The front bay of a control cabinet is a box round a steel column. One folded piece makes its front and near side. Our press brake can't close that channel with a third wall, so the remaining side is this part.

Datum: z from the floor, x from the column's axis, y toward this wall.
- Outer face at y = 220, from x = -258 (front, meets the folded piece) to x = 141 (seam with the main cabinet).
- Deck at z = 150, with M6 threads at x = -218 and 105, y = 236.
- A top sheet has its underside at z = 1203.
- At the seam, M5 screws come from the main cabinet at y = 203, z = 420, 780 and 1100. Our M5 press nuts have a shank of 6.4.
- It carries only itself. Splash-proof with sealant.
- 150 a year.

A flat wall 399 long and over a metre high needs edges that can be screwed and that keep it straight. Two folds give both, in 2 mm DC01, laser-cut.

At the seam the sheet turns inward by 28. This return lies against the main cabinet and has three 6.4 holes for the clinch nuts, so the screws go in from inside and none show.

At the bottom a lip turns outward onto the deck and reaches y = 246, ten past the M6 screws, where a driver gets at them from above. Its holes are 8, which leaves 2 mm of play for a welded box on a welded deck. The lip stops 8 short of either end, so that it clears the corner with the return.

The front edge and the top stay plain, as they are welded. The cut edges are broken by 0.3 for hands and paint.

CAD program (CadQuery, mm):

```python
"""Bay far side."""

import cadquery as cq

EDGE_BREAK = 0.3  # on the cut edges of plates and panels that a hand meets: their blanks are brushed before folding and welding
DECK_Z = 150
SHEET, BEND_R = 2, 2
SETBACK = SHEET + BEND_R
CAB_FRONT = -258
SEAM = 141
CAB_HALF = 220
CAB_TOP = 1205
LIP, RETURN = 26, 28
LIP_SCREW = 16
BAY_SCREWS_X = (-218, 105)
SEAM_SCREWS_Z, SEAM_SCREW_IN = (420, 780, 1100), 17

BAY_SCREWS = [(x, CAB_HALF + LIP_SCREW) for x in BAY_SCREWS_X]
INSIDE_HALF = CAB_HALF - SHEET
CLINCH_HOLE = 6.4


def break_edges(sheet, ends, size):
    """Chamfers the edges where the two sides of a sheet meet its outline."""
    return sheet.faces(ends).edges().filter(lambda e: abs(e.Length() - SHEET) > 0.01).chamfer(size)


low, top = DECK_Z + SETBACK, CAB_TOP - SHEET

# A side of the front bay with its return at the seam
wall = (
    cq.Workplane("XY", origin=(0, 0, low))
    .moveTo(SEAM, CAB_HALF - RETURN)
    .lineTo(SEAM, CAB_HALF - SETBACK)
    .tangentArcPoint((SEAM - SETBACK, CAB_HALF), relative=False)
    .lineTo(CAB_FRONT, CAB_HALF)
    .lineTo(CAB_FRONT, INSIDE_HALF)
    .lineTo(SEAM - SETBACK, INSIDE_HALF)
    .tangentArcPoint((SEAM - SHEET, CAB_HALF - SETBACK), relative=False)
    .lineTo(SEAM - SHEET, CAB_HALF - RETURN)
    .close()
    .extrude(top - low)
)
wall = break_edges(wall, "|Z or <X or <Y", EDGE_BREAK)

# Its lip on the deck, which runs 1 mm up into the wall
lip_end = INSIDE_HALF + LIP + SHEET
lip = (
    cq.Workplane("YZ", origin=(CAB_FRONT + 2 * SETBACK, 0, 0))
    .moveTo(INSIDE_HALF, low + 1)
    .lineTo(INSIDE_HALF, low)
    .tangentArcPoint((INSIDE_HALF + SETBACK, DECK_Z), relative=False)
    .lineTo(lip_end, DECK_Z)
    .lineTo(lip_end, DECK_Z + SHEET)
    .lineTo(INSIDE_HALF + SETBACK, DECK_Z + SHEET)
    .tangentArcPoint((CAB_HALF, low), relative=False)
    .lineTo(CAB_HALF, low + 1)
    .close()
    .extrude(SEAM - CAB_FRONT - 4 * SETBACK)
)
lip = break_edges(lip, "|X or >Y or >Z", EDGE_BREAK)

seam_holes = (
    cq.Workplane("YZ", origin=(SEAM - SHEET, 0, 0))
    .pushPoints([(CAB_HALF - SEAM_SCREW_IN, z) for z in SEAM_SCREWS_Z])
    .circle(CLINCH_HOLE / 2)
    .extrude(SHEET)
)
deck_holes = (
    cq.Workplane("XY", origin=(0, 0, DECK_Z))
    .pushPoints(BAY_SCREWS)
    .circle(8 / 2)
    .extrude(SHEET)
)

result = wall.union(lip).cut(seam_holes).cut(deck_holes)
```
